Between a live copper channel (10 mm wide, 27 mm high, round on top with a 5 mm radius, open below with 5.2 mm between its legs) and its earthed aluminium way, this part insulates at 400 V and 80 °C. With heights from the top of the way's two ledges, which are 2 mm thick and 9 mm apart, the way is 13.4 mm wide with its roof at 30.7, and a cover lies at −8.6; 3.8 mm contact blades enter from below, up to 2 mm off line, while a 5.6 mm blade must be refused, and a plug-in push of 150 N on the copper must end in the ledges. End stops stand 2,878 mm apart, a 4.8 mm peg comes down 7 mm behind the front one, and the way grows only 2.4 mm as the part warms from 20 to 69 °C. Yearly need: 40,000.

A constant section nearly 3 m long suits extrusion, in flame-retardant polycarbonate (V0). A 1.2 mm wall runs round the copper, with 0.2 mm of play beside it, 0.6 mm over its crown and 0.3 mm a side to the way.

The shoulders stand on the ledges. A neck passes between them to lips 13.4 mm wide, 0.3 mm below the ledges, which catch the plug-in push.

The slit is 4.2 mm wide: it passes the 3.8 mm blade, refuses the 5.6 mm one, and is narrower than the copper's gap, so a blade meets no metal edge. Its mouth flares by 2 mm a side.

Polycarbonate grows 68e-6 × 2,868 × 49 = 9.6 mm, about 7 more than the way. So the part is 2,868 mm long, with 1 mm free at the front and 9 at the rear. A single 5 mm hole near the front end takes the peg.

CAD program (CadQuery, mm):

```python
"""Insulator. Z = 0 lies 12.3 below the top of the way's ledges, Y = 0 midway between the end stops; the front end points to -Y."""

import cadquery as cq

LENGTH = 2990  # of the copper, from tip to tip
NOSE = 80  # from the copper's tip to the face of the end piece that carries the stop
PLAY = 0.3  # between profiles that slide into each other
BAR_W, BAR_BOTTOM, BAR_TOP = 10, 13.5, 40.5
# thickness, outer width and outer bend radius
PHASE, EARTH = (2.4, BAR_W, BAR_W / 2), (1.2, BAR_W, 4.2)  # 134 and 70 mm2; at 400 A a phase rises 29 K
RIVET_Z = 25.5
COLLAR_L = 26
COLLAR_WALL = 2
HEADROOM = 0.6
PEG_HOLE = 5
PEG_FROM_TIP = 63
COLLAR_STOP = NOSE - COLLAR_L + COLLAR_WALL  # from the copper's tip to the end stop
SLIT_W = {PHASE: 4.2, EARTH: 6}  # narrower than the channel, so a blade cannot strike the copper's edge
LINER_T, LIP_W, LIP_BOTTOM = 1.2, 13.4, 4.3
LINER_PLAY = 0.2  # beside the copper; over its crown, where the insulator cannot give, lies HEADROOM
FUNNEL = (2, 2.5)  # the slit's lead-in: wider by so much a side, over this height
GROWTH = 9  # at 400 A in air of 40 C an insulator outgrows the housing by 7, toward the rear
LINER_FROM, LINER_TO = COLLAR_STOP + 1 - LENGTH / 2, LENGTH / 2 - COLLAR_STOP - GROWTH
WALL = 2
FOOT_Z, FOOT_GAP = BAR_BOTTOM - LINER_T, 9  # the insulator's shoulders stand on the way's ledges, which also back its slit
ENDS = (-1, 1)


def mirrored(half):
    return [(-x, z) for x, z in reversed(half)]


def both_sides(half):
    """A closed outline from its right half."""
    return half + mirrored(half)


def profile():
    """The plane of the insulator's rear end, facing its front."""
    return cq.Workplane("XZ", origin=(0, LINER_TO, 0))


def arch(width, bottom, top, radius):
    """An upright strip whose upper corners are rounded."""
    side, flat, shoulder = width / 2, width / 2 - radius, top - radius
    shape = profile().moveTo(-side, shoulder).lineTo(-side, bottom).lineTo(side, bottom).lineTo(side, shoulder)
    if flat > 0.005:
        shape = shape.tangentArcPoint((flat, top), relative=False).lineTo(-flat, top)
    return shape.tangentArcPoint((-side, shoulder), relative=False).close().extrude(LINER_TO - LINER_FROM)


def bar_outline(strip, side=0, above=0, bottom=BAR_BOTTOM):
    """The outside of a conductor, grown by so much at each side and above."""
    _, width, radius = strip
    return arch(width + 2 * side, bottom, BAR_TOP + above, radius + side)


PEG_Y = [end * (LENGTH / 2 - PEG_FROM_TIP) for end in ENDS]  # the copper has both holes, so it fits either way round; the insulator has only the front one


def insulator_body(strip):
    gap, lip, waist = SLIT_W[strip] / 2, LIP_W / 2, FOOT_GAP / 2 - PLAY
    neck, groove, sole = gap + LINER_T, FOOT_Z - WALL - PLAY, LIP_BOTTOM + LINER_T
    flare, throat = gap + FUNNEL[0], LIP_BOTTOM + FUNNEL[1]
    lips = [(lip, LIP_BOTTOM), (lip, sole), (flare + 0.5, sole), (neck, throat + 0.4), (neck, groove - LINER_T), (lip, groove - LINER_T),
            (lip, groove), (waist, groove), (waist, BAR_BOTTOM)]
    slit = [(flare, LIP_BOTTOM), (gap, throat), (gap, RIVET_Z)]
    length = LINER_TO - LINER_FROM
    return (
        bar_outline(strip, LINER_PLAY + LINER_T, HEADROOM + LINER_T, FOOT_Z)
        .union(profile().polyline(both_sides(lips)).close().extrude(length))
        .cut(bar_outline(strip, LINER_PLAY, HEADROOM))
        .cut(profile().polyline(both_sides(slit)).close().extrude(length))
        .edges("|Y")
        .filter(lambda e: e.Center().z < BAR_BOTTOM + 0.1)
        .fillet(LINER_PLAY)
    )


strip = PHASE

insulator = insulator_body(strip)
if strip == PHASE:
    peg = cq.Workplane("XY", origin=(0, PEG_Y[0], BAR_TOP)).circle(PEG_HOLE / 2).extrude(BAR_W / 2, both=True)
    insulator = insulator.cut(peg)

result = insulator
```
